Each of the robot's two batteries slides out through an opening in the rear wall. Design the door; it must open by hand.

Measure y sideways from the robot's centre line and h up from the base plate's top. The sides are mirrored.

- Opening: y 38 to 170, h 0 to 68.
- Base plate: two slots, 16 mm wide, at y 98 and 124, reaching 3.2 mm behind the wall; the plate is 5 mm thick.
- An M4 thread faces rearward at y 119, h 88.
- Wheel guard: out to y 66 below h 4, and an arch of 56.5 mm radius about y 0, h -30.
- Panel fittings, up to 18 mm across, at y 68 and y 150, h 84.

A foam pad on the door's inside presses on the 2.5 kg battery. A shove of 13 m/s² puts 33 N on it, about h 35. Twelve a year.

A flat door does the job, so it is laser-cut from 3 mm aluminium with no bends. Being flat, one shape turned over serves both sides.

Two 15 mm tabs drop 4 mm into the base plate's slots and hold the foot. A 24 mm wide ear rises between the panel fittings to the thread, where one thumb screw holds the top. To open, undo the screw, lift the door and pull it back.

The door overlaps the opening by 4 mm at the sides and 2 mm at the top. Its lower inner corner is notched to clear the wheel guard by 2 mm.

Of the 33 N, about 13 N reaches the screw. At the ear's root, 18 mm below, that makes 234 N mm on a section of 24 x 3 mm, or 6.5 MPa.

The model, in OpenSCAD:

```openscad
/* Battery door. Its tabs stand in the base plate, and a thumb screw holds its ear. Turned over, it serves the other side.

Here x runs sideways from the robot's centre line, and y runs up from the ground, 80 mm below the base plate's top. */

$fn = 96;

CLEAR_4 = 4.5;
PLATE_Z = 75;
PLATE_T = 5;
FLOOR = PLATE_Z + PLATE_T;
BATTERY_Y = 119;
HATCH_IN = 38;
HATCH_OUT = 170;
DOOR_T = 3;
DOOR_LAP = 4;
DOOR_TOP = 150;
DOOR_EAR = 12;
DOOR_SCREW_Z = 168;
DOOR_NOTCH = [[68, 0], [68, 6], [48, 6], [34, 18]];
DOOR_TAB_YS = [98, 124];
DOOR_TAB_W = 15;
DOOR_TAB_L = 4;

inner = HATCH_IN - DOOR_LAP;
outer = HATCH_OUT + DOOR_LAP;

// Points of a clockwise quarter circle that starts at the given angle.
function quarter(centre, r, start) =
    [for (i = [0 : $fn / 4]) let (a = start - i * 360 / $fn) centre + r * [cos(a), sin(a)]];

module panel() {
    polygon(concat(
        [for (p = DOOR_NOTCH) [p[0], FLOOR + p[1]]],  // notched for the wheel guard
        quarter([inner + DOOR_LAP, DOOR_TOP - DOOR_LAP], DOOR_LAP, 180),
        quarter([outer - DOOR_LAP, DOOR_TOP - DOOR_LAP], DOOR_LAP, 90),
        [[outer, FLOOR]]
    ));
}

module ear() {
    hull()
        for (y = [DOOR_TOP, DOOR_SCREW_Z])
            translate([BATTERY_Y, y])
                circle(DOOR_EAR);
}

module tab() {
    offset(2)
        square([DOOR_TAB_W - 4, 2 * DOOR_TAB_L - 4], center = true);
}

linear_extrude(DOOR_T)
    difference() {
        union() {
            panel();
            ear();
            for (y = DOOR_TAB_YS)
                translate([y, FLOOR])
                    tab();
        }
        translate([BATTERY_Y, DOOR_SCREW_Z])
            circle(d = CLEAR_4);
    }
```
